This link joins the elbow of a palletising robot to its wrist. Datum: where the elbow's axis crosses the forearm's roll axis, with x along the roll axis and y along the elbow's axis.

Requirements:
- Elbow end: a disc 141.86 mm across, its face at x = 215, fixed by eight M5 screws on a 130 mm circle that come from the elbow's side. A plate 190 mm across faces the link at x = 158, with a 3 mm seam.
- Wrist end: axis parallel to y at x = 880. A disc 109.86 mm across has its face at y = -150 and eight M5 threads on an 84 mm circle. A 154 mm plate lies at y = -102, also with a 3 mm seam.
- The wrist swings within 130 mm of that axis wherever y is above -90.
- One dowel clocks each disc, on its screw circle: 5 mm at y = -46, z = 46 at the elbow, and 4 mm at x = 909.7, z = -29.7 at the wrist.
- Bending up to 750 Nm at the elbow's axis, and up to 130 Nm at the wrist's, from its drive.
- A 10 mm cable bundle runs inside and is tied by hand near both discs.
- Hosed down; as light as practical; 400 a year, no tool above 15,000 euro.

The wrist needs the middle plane to itself, so the link leaves the roll axis and carries the wrist from one side. Its centre line has moved 147 mm sideways by x = 840. A hollow, curved shape like this at 400 a year is a cored sand casting in A356, with milled seats.

It tapers from 190 mm across at the elbow. At x = 590 it is about 94 x 98 mm with a 5 mm wall. With 130 Nm at the wrist's axis, 750 Nm at the elbow has fallen to 334 Nm there, which gives about 10.7 N/mm2, so strength doesn't set the wall.

Each disc sits in a bore 5 mm deep, against a web 14 mm thick at the elbow and 9 mm at the wrist. The elbow's web is tapped, because its screws arrive from outside; the wrist's has through holes.

Two openings give hands a way in: an oval hatch near the elbow, and a long one behind the wrist disc that also reaches its screws. Each rim has ten M4 threads for a cover.

CAD program (CadQuery, mm):

```python
"""Forearm."""

import math
import cadquery as cq


FOREARM_LENGTH = 880
EDGE = 0.5
LEAD_IN = 0.8  # on the castings' seats
SEAM = 3  # gap between two links, closed by a face seal
PITCH = {2.5: 0.45, 3: 0.5, 4: 0.7, 5: 0.8, 6: 1, 8: 1.25, 10: 1.5, 14: 2, 16: 2}
CLEARANCE = {2.5: 2.9, 3: 3.4, 4: 4.5, 5: 5.5, 6: 6.6, 8: 9, 10: 11, 14: 15.5, 16: 18}
COUNTERBORE = {3: 7, 4: 8, 5: 10, 6: 11, 8: 14, 10: 17.5, 14: 23, 16: 32}


class Gear:
    """One size of joint. Its z runs from the gear plate's face into the driven link; the motor stands at +x, behind the plate."""

    def __init__(self, skin, web, dowel, cup, race_d, link, hub_seal, sensor_t, sensor_rim):
        self.skin, self.web, self.dowel = skin, web, dowel
        self.race_d, self.link, self.sensor_rim = race_d, link, sensor_rim
        lid_under = cup - 1
        lid_top = lid_under + hub_seal[2] + 2
        sensor_z = lid_top + 1
        self.sensor_top = sensor_z + sensor_t
        self.web_top = self.sensor_top + web


GEAR_32 = Gear(skin=190, web=14, dowel=(5, 12), cup=38, race_d=142, link=(130, 8, 5),
               hub_seal=(58, 72, 5), sensor_t=12, sensor_rim=100)
GEAR_25 = Gear(skin=154, web=9, dowel=(4, 10), cup=32, race_d=110, link=(84, 8, 5),
               hub_seal=(45, 55, 4), sensor_t=10, sensor_rim=74)
SEAT = 5  # depth of a link's seat round its torque sensor
HOME_MARK = (4, 1, 8)  # gauge pin, depth and length of the groove that runs straight across a seam when its axis is at home
HATCH = dict(rim=(116, 55), full=2.8, count=10, m=4, inset=7)
WRIST_COVER = dict(rim=(121, 68), m=4)
EGG = [(1, 0), (0.92, 0.51), (0.7, 0.88), (0.35, 1), (-0.24, 0.84), (-0.8, 0.62), (-1, 0)]  # the wrist cover's outline, in half sizes
WRIST_COVER_SCREWS = [(105, 30), (55, 59), (-5, 53), (-57, 45), (-101, 27)]
COVER_RIM = 14
WRIST_RIM = 15  # the seat under the wrist cover, and its gasket
ELBOW = dict(seams=(158, 174), skew=(0, 0))
WRIST = dict(seams=(90, 102), skew=(8, -5))
FOREARM_WALL = 5
FOREARM_ROWS = [(161, 0, 95, 95), (215, -2, 93, 93), (270, -6, 89, 88), (350, -18, 80, 76), (430, -38, 67, 64), (510, -63, 56, 56),
                (590, -89, 47, 49), (670, -113, 42, 47), (750, -133, 35, 47), (840, -147, 22, 47)]
FOREARM_END = [(105, 0), (122, 0.25), (140, 0.72), (158, 0.96), (176, 1)]  # distance to the side, and the share of the cover's outline in the round hub
WRIST_COVER_X = 829
FOREARM_BULKHEAD = 802
HATCH_CENTRE, HATCH_ANGLE, HATCH_DEPTH = (396, 58, 0), 15, 85
ARM_BRACKET = dict(pitch=10)
HATCH_BRACKET = dict(pitch=10)
HATCH_LEDGE = 26
EARTH_ANGLE = 45  # from a link's cable bracket to its earth screw


def polar(d, count, start=0):
    return [(d / 2 * math.cos(a), d / 2 * math.sin(a)) for a in (math.radians(start + 360 * k / count) for k in range(count))]


def shifted(plane, z, x=0):
    return cq.Plane(plane.toWorldCoords((x, 0, z)), plane.xDir, plane.zDir)


def below(plane, z):
    return cq.Plane(plane.toWorldCoords((0, 0, z)), plane.xDir, plane.zDir * -1)


def oval_point(a, b, full, angle):
    c, s = math.cos(math.radians(angle)), math.sin(math.radians(angle))
    r = (abs(c) ** full + abs(s) ** full) ** (-1 / full)
    return a * r * c, b * r * s


def egg_points(a, b):
    return [(a * x, b * y) for x, y in EGG + [(x, -y) for x, y in EGG[-2:0:-1]]]


def closed_curve(plane, points):
    curve = cq.Edge.makeSpline([cq.Vector(*p) for p in points], periodic=True, parameters=list(range(len(points) + 1)))
    return cq.Wire.assembleEdges([curve]).moved(cq.Location(plane))


def oval(plane, a, b, full=2, start=0):
    return closed_curve(plane, [oval_point(a, b, full, start + 15 * k) for k in range(24)] if full else egg_points(a, b))


def eased(rows, count=16):
    """More rows, at even steps on curves through the given ones."""
    rates = [[(v - u) / (b[0] - a[0]) for u, v in zip(a, b)] for a, b in zip(rows[:1] + rows, rows[1:] + rows[-1:])]
    out = []
    for x in (rows[0][0] + (rows[-1][0] - rows[0][0]) * i / (count - 1) for i in range(count)):
        k = max(i for i, row in enumerate(rows[:-1]) if row[0] <= x)
        span = rows[k + 1][0] - rows[k][0]
        t = (x - rows[k][0]) / span
        out.append([a + (b - a) * t * t * (3 - 2 * t) + span * t * (1 - t) * (p * (1 - t) - q * t) for a, b, p, q in zip(rows[k], rows[k + 1], rates[k], rates[k + 1])])
    return out


def drilled(part, plane, spots, d, depth):
    """Cuts holes that enter from a plane."""
    return part.cut(cq.Workplane(plane).pushPoints(spots).circle(d / 2).extrude(-depth))


def tapped(part, plane, spots, m, depth, through=False):
    if through:
        return drilled(part, plane, spots, m, depth + EDGE)
    part = drilled(part, plane, spots, round((m - PITCH[m]) * 20) / 20, depth + 2 * PITCH[m])
    return drilled(part, plane, spots, m, depth)


def home_mark(part, g, plane, angle):
    """Cuts the groove in a rim. A gauge pin laid across the seam finds the motor's turn again, and the encoder gives the rest."""
    pin, deep, long = HOME_MARK
    spot = polar(g.skin + pin - 2 * deep, 1, angle)
    return part.cut(cq.Workplane(shifted(plane, SEAM - 1)).pushPoints(spot).circle(pin / 2).extrude(long + 1))


def meeting(joined, *bodies):
    """Points halfway along the lines in which two lofted bodies meet."""
    spots = [cq.Vertex.makeVertex(*edge.positionAt(0.5).toTuple()) for edge in joined.edges().vals()]
    return [spot for spot in spots if all(spot.distance(body) < 0.01 for body in bodies)]


def blend(part, seams):
    """Rounds the lines in which two lofted bodies meet; seams are (points on the edges, radius)."""
    for spots, radius in seams:
        edges = [min(part.edges().vals(), key=lambda edge: edge.distance(spot)) for spot in spots]
        part = part.newObject(edges).fillet(radius)
    return part


def hatch_screws():
    a, b = HATCH["rim"]
    inset, count = HATCH["inset"], HATCH["count"]
    line = oval(cq.Plane.XY(), a - inset, b - inset, HATCH["full"]).Edges()[0]
    return [(round(p.x, 1), round(p.y, 1)) for p in (line.positionAt((k + 0.5) / count) for k in range(count))]


def sensor_seat(g, plane, mouth, floor):
    """The room in a driven link for bearing and torque sensor, with the sensor's seat and the cable way"""
    d, ledge, way = g.race_d, g.sensor_top - SEAT, g.sensor_rim - 2
    corners = [(0, SEAM - 1), (mouth, SEAM - 1), (floor, ledge), (d + 2 * LEAD_IN, ledge), (d, ledge + LEAD_IN),
               (d, g.sensor_top), (way, g.sensor_top), (way, g.web_top + 1), (0, g.web_top + 1)]
    room = cq.Workplane("XZ").polyline([(across / 2, z) for across, z in corners]).close().revolve(360, (0, 0, 0), (0, 1, 0))
    return room.val().moved(cq.Location(plane))


def link_spots(g):
    d, count, _ = g.link
    return polar(d, count, 180 / count)


def link_dowel_hole(part, g, plane):
    """The sensor's rim centres the link, and one dowel clocks it."""
    return drilled(part, below(plane, g.sensor_top), polar(g.link[0], 1, -135), g.dowel[0], g.web + EDGE)


ROLL_SEAT = cq.Plane((ELBOW["seams"][0], 0, 0), (0, 1, 0), (1, 0, 0))
BEND_SEAT = cq.Plane((FOREARM_LENGTH, -WRIST["seams"][1], 0), (-1, 0, 0), (0, -1, 0))
HATCH_COS, HATCH_SIN = math.cos(math.radians(HATCH_ANGLE)), math.sin(math.radians(HATCH_ANGLE))
HATCH_PLANE = cq.Plane(HATCH_CENTRE, (HATCH_COS, -HATCH_SIN, 0), (HATCH_SIN, HATCH_COS, 0))
WRIST_COVER_PLANE = cq.Plane((WRIST_COVER_X, -FOREARM_END[-1][0], 0), (1, 0, 0), (0, -1, 0))
ROLL_MOUTH, BEND_MOUTH = GEAR_32.skin - 14, GEAR_25.skin - 13
ROLL_HOME, BEND_HOME = ELBOW["skew"][0], WRIST["skew"][1]


def forearm_tube(wall, start):
    return cq.Solid.makeLoft([oval(cq.Plane((x, y, 0), (0, 1, 0), (1, 0, 0)), wide - wall, high - wall, 2, start)
                              for x, y, wide, high in eased(FOREARM_ROWS)])


def forearm_skin():
    a, b = WRIST_COVER["rim"]
    hub = [(x + FOREARM_LENGTH - WRIST_COVER_X, y) for x, y in polar(GEAR_25.skin, 12)]
    ends = [closed_curve(cq.Plane((WRIST_COVER_X, -y, 0), (1, 0, 0), (0, -1, 0)),
                         [(p[0] * share + q[0] * (1 - share), p[1] * share + q[1] * (1 - share)) for p, q in zip(egg_points(a + 1, b + 1), hub)])
            for y, share in FOREARM_END]
    a, b = HATCH["rim"]
    tube = forearm_tube(0, 180)
    hatch = cq.Solid.makeLoft([oval(shifted(HATCH_PLANE, -HATCH_DEPTH), a + 6, b - 3, HATCH["full"]), oval(HATCH_PLANE, a + 1, b + 1, HATCH["full"])])
    end = cq.Solid.makeLoft(ends)
    with_hatch = cq.Workplane(obj=tube).union(hatch)
    skin = with_hatch.union(end)
    return skin, [(meeting(with_hatch, tube, hatch), 10), (meeting(skin, with_hatch.val(), end), 8)]


def hatch_opening(height):
    a, b = HATCH["rim"]
    outline = oval(shifted(HATCH_PLANE, height, HATCH_LEDGE / 2), a - COVER_RIM - HATCH_LEDGE / 2, b - COVER_RIM, HATCH["full"])
    return cq.Solid.extrudeLinear(outline, [], HATCH_PLANE.zDir * -HATCH_DEPTH)


def wrist_opening(height):
    a, b = WRIST_COVER["rim"]
    outline = oval(shifted(WRIST_COVER_PLANE, height), a - WRIST_RIM, b - WRIST_RIM, None)
    return cq.Solid.extrudeLinear(outline, [], WRIST_COVER_PLANE.zDir * -44)


def forearm_room():
    web = FOREARM_END[-1][0] - WRIST["seams"][1] - GEAR_25.web_top
    bulkhead = cq.Workplane("XY", origin=(FOREARM_BULKHEAD, web - FOREARM_END[-1][0], 0)).box(200, 100, 200, centered=(False, False, True))
    roll_web = cq.Workplane(shifted(ROLL_SEAT, GEAR_32.web_top)).rect(300, 300).extrude(-100)
    return (
        cq.Workplane(obj=forearm_tube(FOREARM_WALL, 90))
        .union(wrist_opening(1))
        .cut(bulkhead)
        .cut(roll_web)
        .union(hatch_opening(1))
        .union(sensor_seat(GEAR_32, ROLL_SEAT, ROLL_MOUTH, ROLL_MOUTH - 4))
        .union(sensor_seat(GEAR_25, BEND_SEAT, BEND_MOUTH, BEND_MOUTH - 16))
    )


HATCH_BRACKET_X = COVER_RIM + HATCH_LEDGE - HATCH["rim"][0] - 7


def forearm_holes(part):
    roll_ledge, bend_ledge = below(ROLL_SEAT, GEAR_32.sensor_top), below(BEND_SEAT, GEAR_25.sensor_top)
    part = tapped(part, roll_ledge, link_spots(GEAR_32), GEAR_32.link[2], GEAR_32.web, through=True)

    d, _, m = GEAR_25.link
    bend_web = shifted(BEND_SEAT, GEAR_25.web_top)
    part = drilled(part, bend_web, link_spots(GEAR_25), CLEARANCE[m], GEAR_25.web + EDGE)
    part = drilled(part, bend_web, link_spots(GEAR_25), COUNTERBORE[m], 1)
    part = tapped(part, bend_ledge, [(d / 2 - 1, side * ARM_BRACKET["pitch"] / 2) for side in (-1, 1)], 3, GEAR_25.web, through=True)

    wrist_screws = [(x, side * y) for side in (1, -1) for x, y in WRIST_COVER_SCREWS[::side]]
    part = tapped(part, WRIST_COVER_PLANE, wrist_screws, WRIST_COVER["m"], 2 * WRIST_COVER["m"])
    part = tapped(part, HATCH_PLANE, hatch_screws(), HATCH["m"], 2 * HATCH["m"])
    part = tapped(part, HATCH_PLANE, [(HATCH_BRACKET_X, side * HATCH_BRACKET["pitch"] / 2) for side in (-1, 1)], 3, 8)

    part = link_dowel_hole(part, GEAR_32, ROLL_SEAT)
    part = link_dowel_hole(part, GEAR_25, BEND_SEAT)
    return tapped(part, bend_ledge, polar(d, 1, -EARTH_ANGLE), 4, GEAR_25.web, through=True)


skin, seams = forearm_skin()
forearm = skin.cut(forearm_room())
forearm = forearm_holes(forearm)
forearm = home_mark(forearm, GEAR_32, ROLL_SEAT, ROLL_HOME)
forearm = blend(forearm, seams)
forearm = home_mark(forearm, GEAR_25, BEND_SEAT, BEND_HOME)

result = forearm
```
